Between a robot's tool flange and its welding torch bracket we want a spacer that keeps the torch exactly aligned after a change. Zero is the flange's front face.

Behind it lies an ISO 9409-1-40-4-M6 flange: a 25 mm recess, 9 deep, with 3 mm high screw heads standing on its floor; four M6 threads on a 40 circle; a 6 H7 dowel hole on the same circle. The bracket in front has a matching 25 mm recess, 3.5 deep, clearance holes for the same screws, and a 6 mm dowel hole.

Keep the two faces no more than 25 mm apart, since distance adds to the wrist's load. The joint carries 12 N m of bending and 6 N m of twist. It sits near the arc, in spatter. Build rate: 400 a year.

Two faces that must share one axis make this a lathe part. It is 6061-T6, because weight out here loads every axis.

A spigot on each side, 24.96 mm across, centres flange and bracket with 0.04 mm of play. The rear one is 5.5 mm long, which leaves 3.5 mm for the flange's 3 mm screw heads. The front one is 3 mm long and stops short of the bracket's recess floor.

The body is 15 mm thick. That grips half of a standard 6 x 30 dowel, whose ends then reach both neighbours, and adds only 59 x 0.015 = 0.9 N m under a 6 kg load. The dowel's hole is reamed 0.02 mm tight, so the pin stays here when the torch comes off.

The rim is 52 mm, with 2.7 mm of metal outside the 6.6 mm screw holes.

CAD program (FreeCAD, mm):

```python
"""Torch adapter. The flange's front face, zero in the brief, lies at z = 43 here; the bracket lies toward +z."""

import math
import FreeCAD as App
import Part
from FreeCAD import Vector

LEAD_IN = 0.5
CLEAR = {3: 3.4, 4: 4.5, 5: 5.5, 6: 6.6, 8: 9, 10: 11, 12: 13.5, 16: 18}
SLIP, GRIP = 0.04, 0.02  # play of a spigot, taken off the shaft; interference of a dowel
TOOL_FLANGE = dict(rim=50, circle=40, recess=25, deep=9, back=29, face=43)  # ISO 9409-1-40-4-M6; back and face are the z of its two faces; 6 of the recess stay clear over the screw heads
ADAPTER = 15


def polar(radius, angle):
    return radius * math.cos(math.radians(angle)), radius * math.sin(math.radians(angle))


def ring(z, circle, count):
    return [Vector(*polar(circle / 2, 180 / count + 360 * k / count), z) for k in range(count)]


def drill(places, diameter, depth):
    return [Part.makeCylinder(diameter / 2, depth, place, Vector(0, 0, -1)) for place in places]


def make_torch_adapter():
    face = TOOL_FLANGE["face"]
    start, front = face - 5.5, face + ADAPTER
    end = front + 3
    spigot = (TOOL_FLANGE["recess"] - SLIP) / 2
    rim = (TOOL_FLANGE["rim"] + 2) / 2

    # A turned section. Every free corner is chamfered.
    section = [
        (0, start),
        (spigot - LEAD_IN, start),
        (spigot, start + LEAD_IN),
        (spigot, face),
        (rim - LEAD_IN, face),
        (rim, face + LEAD_IN),
        (rim, front - LEAD_IN),
        (rim - LEAD_IN, front),
        (spigot, front),
        (spigot, end - LEAD_IN),
        (spigot - LEAD_IN, end),
        (0, end),
        (0, start),
    ]
    profile = Part.Face(Part.makePolygon([Vector(r, 0, z) for r, z in section]))
    adapter = profile.revolve(Vector(0, 0, 0), Vector(0, 0, 1), 360)

    screws = drill(ring(front, TOOL_FLANGE["circle"], 4), CLEAR[6], ADAPTER)
    dowel = drill([Vector(0, TOOL_FLANGE["circle"] / 2, front)], 6 - GRIP, ADAPTER)
    return adapter.cut(screws + dowel)


result = make_torch_adapter()
Part.show(result)
```
